- Job: one flank of a 65 kg wheeled robot's welded chassis. It carries a wheel drive and stiffens the rear. 200 a year, left and right.
- Datum: wheel axle at the plate's outer face; sizes in mm behind (+) and above (+) it.
- Deck: underside at +98, from −145 to +585. Cross bars 22 high meet the plate under both deck ends.
- Folded tub, welded to the inner face: front −105, rear +300, underside −50; its front lower corner is cut from (−105, −2) to (−55, −50).
- Drive: a bearing housing outside and a gearbox inside are clamped through the plate by four M5 on a 70 circle, at 45° to the vertical. The housing's 54 spigot is 5.7 long, must not touch the gearbox's face, and centres the gearbox itself.
- A caster swings within 149 of a vertical axis at +465, up to +42.
- Loads: 690 N wheel shock, 42 outboard; 50 N m drive torque; 270 N upward at the caster's wheel, as far back as +523.
- Outdoors.

The plate joins everything in one plane, so I cut it flat from 6 mm 5052, which welds well and resists weather. Six millimetres also keeps the 5.7 mm spigot off the gearbox. The spigot's hole is 54.4 mm: housing and gearbox centre each other, so a laser cut is accurate enough.

The outline follows the tub but stands 2 mm beyond it, which leaves a ledge for the fillet weld. Behind the tub I keep the plate well above the caster, as a rail no deeper than the 22 mm cross bars. At the tub's rear the caster's 270 N acts on a 221 mm lever, 60 N m. On the bare rail that is 123 MPa, more than 5052 bears beside a weld. A gusset 24 mm deep, running out over 110 mm, brings it to 28 MPa there and 62 MPa at its tip, without counting the deck.

There is no bend and no one-sided feature, so the same piece serves left and right.

The part in CadQuery (millimetres):

```python
"""Side plate."""

import math
import cadquery as cq

CLEAR = {2: 2.4, 3: 3.4, 4: 4.5, 5: 5.5, 6: 6.6, 10: 10.5, 12: 12.5}


def circle_of(d, count, start=0):
    """Places evenly spaced on a circle of diameter d."""
    turns = [math.radians(start + 360 * k / count) for k in range(count)]
    return [(d / 2 * math.cos(a), d / 2 * math.sin(a)) for a in turns]


def shifted(spots, by):
    return [(x + by[0], y + by[1]) for x, y in spots]


PLATE_T = 6
DECK_Z, RAIL_Z = 254, 226
UNDER_Z = DECK_Z - PLATE_T
NOSE_Y, TAIL_Y = -145, 585
TUB_FRONT, TUB_FLOOR = -105, 100
TUB_REAR = 300
CHIN_Z, CHIN_Y = 148, -55
TUB_LIP = 2  # the side plates stand this far beyond the tub
GUSSET = (110, 24)  # behind the tub, under the rail that carries a caster
AXLE_Z = 150
HOUSING_SPIGOT_D = 54
GEAR_SCREWS = circle_of(70, 4, 45)

front, rear, low = TUB_FRONT - TUB_LIP, TUB_REAR + TUB_LIP, TUB_FLOOR - TUB_LIP
outline = [(NOSE_Y, UNDER_Z), (NOSE_Y, RAIL_Z), (front, RAIL_Z), (front, CHIN_Z - TUB_LIP / 2), (CHIN_Y - TUB_LIP / 2, low),
           (rear, low), (rear, RAIL_Z - GUSSET[1]), (rear + GUSSET[0], RAIL_Z), (TAIL_Y, RAIL_Z), (TAIL_Y, UNDER_Z)]
plate = (
    cq.Workplane("XY")
    .polyline(shifted(outline, (0, -AXLE_Z)))
    .close()
    .extrude(PLATE_T)
    .edges("|Z")
    .filter(lambda e: front - 0.1 < e.Center().x < rear + 0.1)
    .fillet(6)
    .faces(">Z")
    .workplane(origin=(0, 0, 0))
    .hole(HOUSING_SPIGOT_D + 0.4)
    .pushPoints(GEAR_SCREWS)
    .hole(CLEAR[5])
)

result = plate
```
